In a toggle latch, this link pulls a hook on the lid toward the lever. It hinges in two 3.7 mm holes in the lever's 1.2 mm walls, which are 24.2 mm apart over their outer faces. Taking those holes as datum, the hook holds it 47.45 mm ahead and 3.8 mm lower when closed. The hook is 21.2 mm wide and 4.2 mm high inside. The lever's rivet, 12 mm ahead, stands out 1.6 mm beyond the walls and must pass inside the link. Pull reaches 560 N at dead centre, where the link also has to stretch with the hook by about 0.2 mm more than when closed, so it should not be stiff. It must stay in the lever without extra pieces. The latch may be 45 mm wide, is on show and gets wet. Yearly need: 200,000.

Wire gives the stretch that a flat link wouldn't, because its corners bend. I choose 3.5 mm stainless 304, bent on a wire former and polished. The frame measures 47.5 mm between wire centres. At the rear it is about 39 mm wide outside, which clears the rivet, and it narrows toward the hook.

Each rear corner carries half the pull, 6.2 mm out from the middle of the lever's wall: 280 × 6.2 / 4.21 + 280 / 9.6 = 440 MPa in straight wire. On the inside of the 5 mm bend the bending share is 1.36 times as high, which makes 590 MPa. Annealed wire would yield at less than half of that, so the wire is half-hard, with a proof stress of at least 600 MPa.

The two ends turn inward and stop 13 mm apart, so they reach 4.4 mm past the walls, and the frame's own stiffness keeps them there. To get them in, the crossbar is first bent with a bow that spreads the ends, and is struck straight on the lever.

CAD program (CadQuery, mm):

```python
"""Loop."""

import cadquery as cq

WIRE = 3.5
LOOP_L, LOOP_R = 47.5, 5
LOOP_REAR_W, LOOP_FRONT_W = 36, 30.6  # between the corners of the centre line
LOOP_GAP = 13  # between its ends


def mirrored(corners):
    return [(-x, *rest) for x, *rest in reversed(corners)]


def loop_side(length):
    """Corners of the right half of the loop's centre line, from its end to the crossbar."""
    return [(LOOP_GAP / 2, 0), (LOOP_REAR_W / 2, 0), (LOOP_FRONT_W / 2, length)]


corners = loop_side(LOOP_L) + mirrored(loop_side(LOOP_L))
path = cq.Wire.makePolygon([cq.Vector(*c) for c in corners]).fillet(LOOP_R)

result = (
    cq.Workplane("YZ", origin=(LOOP_GAP / 2, 0, 0))
    .circle(WIRE / 2)
    .sweep(path)
)
```
